Design the rear wall of a welded vacuum chamber, 200 a year. The chamber's four walls, of 304 stainless steel, end against it. They enclose 250 × 190 mm and measure 262 × 202 mm outside. The joint with them must be vacuum-tight, with no crevice inside.

Positions are from the centre, seen from the front, right and up positive. A pump tube 28 mm across enters at (0, −55), ends flush with the inner face and is welded there. A high-voltage rod passes at (72, 35) in a PTFE bush, whose spigot is 15.8 mm across. The bush's flat flange, 36 mm across, is drawn against the outer face with 400 N, over an O-ring of 22 mm bore and 2.5 mm cord. M4 studs for guards, a sieve and earth leads are welded to both faces.

The atmosphere presses with 0.101 MPa at each run. Inside there is oxygen plasma, and the wall reaches about 50 °C.

This wall carries a seal as well as the air pressure, so it is 10 mm thick. Ignoring the holes, pressure stresses it to 0.41 × 0.101 × 190² / 10² = 15 MPa and bows it by under 0.02 mm, so the O-ring's seat stays flat. Under the groove 8.1 mm of metal remains.

The plate is laser-cut from 304, like the walls it is welded to. At 274 × 214 mm it stands 6 mm beyond them all round, which leaves a ledge for stitch welds outside.

The pump hole is 28.4 mm, so the tube slides through and is welded on the vacuum side, without a crevice.

The rod's hole is 16 mm. The O-ring's groove lies round it in the steel. It is 1.9 mm deep, which squeezes the cord by a quarter, and its inner wall holds the ring against the inward push of the air. Hole and groove are milled after welding, which could distort them.

CAD program (CadQuery, mm):

```python
"""Chamber back."""

import cadquery as cq

ROOM_W = 250
ROOM_H = 190
WALL = 6
BACK_T = 10
BACK_LAND = 6
FLANGE_R = 5
FEED_AT = (72, 35)
FEED_HOLE = 16
BUSH_RING = (22, 2.5)
KF_TUBE = 28
PUMP_PORT_V = -55
SQUEEZE, GROOVE_RATIO = 0.25, 1.3  # O-rings in face grooves


def groove_depth(ring):
    return ring[1] * (1 - SQUEEZE)


def groove_outside(ring):
    return ring[0] + 2 * ring[1] * GROOVE_RATIO


def ring_groove(ring, face, at=(0, 0)):
    """A face groove for vacuum: the ring hugs its inner wall."""
    return (
        cq.Workplane("XY", origin=(at[0], at[1], face))
        .circle(groove_outside(ring) / 2)
        .circle(ring[0] / 2)
        .extrude(groove_depth(ring))
    )


result = (
    cq.Workplane("XY")
    .rect(ROOM_W + 2 * (WALL + BACK_LAND), ROOM_H + 2 * (WALL + BACK_LAND))
    .extrude(-BACK_T)
    .edges("|Z")
    .fillet(FLANGE_R)
    .pushPoints([(0, PUMP_PORT_V)])
    .hole(KF_TUBE + 0.4)
    .pushPoints([FEED_AT])
    .hole(FEED_HOLE)
    .cut(ring_groove(BUSH_RING, -BACK_T, FEED_AT))
)
```
